Each steered wheel of a heavy cart hangs on a single upright under a round steel crown, 250 mm in diameter and centred on the vertical steering axis. The crown's flat underside is 200 mm above the wheel's axle. A stub axle of 70 mm is pressed into the upright. Its 90 mm head bears on the inner side, and a seal ring of 80 mm bears on the outer side, 35 mm outboard of the steering axis. The wheel begins 5 mm beyond that, and its mid-plane is 110 mm outboard of the axis. On indoor floors, 375 mm below the crown, the wheel presses up with as much as 50 kN and sideways with up to 25. Plan for 120 a year.

With the load on one side only, the leg is a short thick post in bending, so I cut it from heavy S355 plate with a torch and mill it where it matters.

It is 130 mm wide and 86 thick. Its middle lies 118 mm from the wheel's, so 50 kN makes 5.9 kN m and the side force 9.4. On 160 cm³ that is 95 MPa, plus 4 direct.

The thickness also gives the pressed axle a long seat. At its edges the pressure is about 127 MPa, and it would rise steeply in a thinner plate. The axle's seat is bored after the leg is welded to the crown, so that welding can't tilt it.

Both faces are milled flat and parallel for the axle's head and the seal ring. The lower end is round about the axle. The whole top stands well inside the crown's edge, which leaves room for a weld on all four sides.

CAD program (build123d, mm):

```python
"""Fork leg. The origin is on the wheel's axle. Both faces are milled: the spindle's head bears on one, the seal ring on the other."""

from build123d import *

REAR_R = 175
CROWN_Z = 375
FORK_T = 86
FORK_HALF = 65
SPINDLE_SEAT_D = 70

with BuildPart() as leg:
    with BuildSketch():
        Circle(FORK_HALF)
        Rectangle(2 * FORK_HALF, CROWN_Z - REAR_R, align=(Align.CENTER, Align.MIN))
    extrude(amount=FORK_T)
    Hole(SPINDLE_SEAT_D / 2)
    chamfer(leg.edges().filter_by(GeomType.CIRCLE).sort_by(SortBy.RADIUS)[:2], 1)

result = leg.part
```
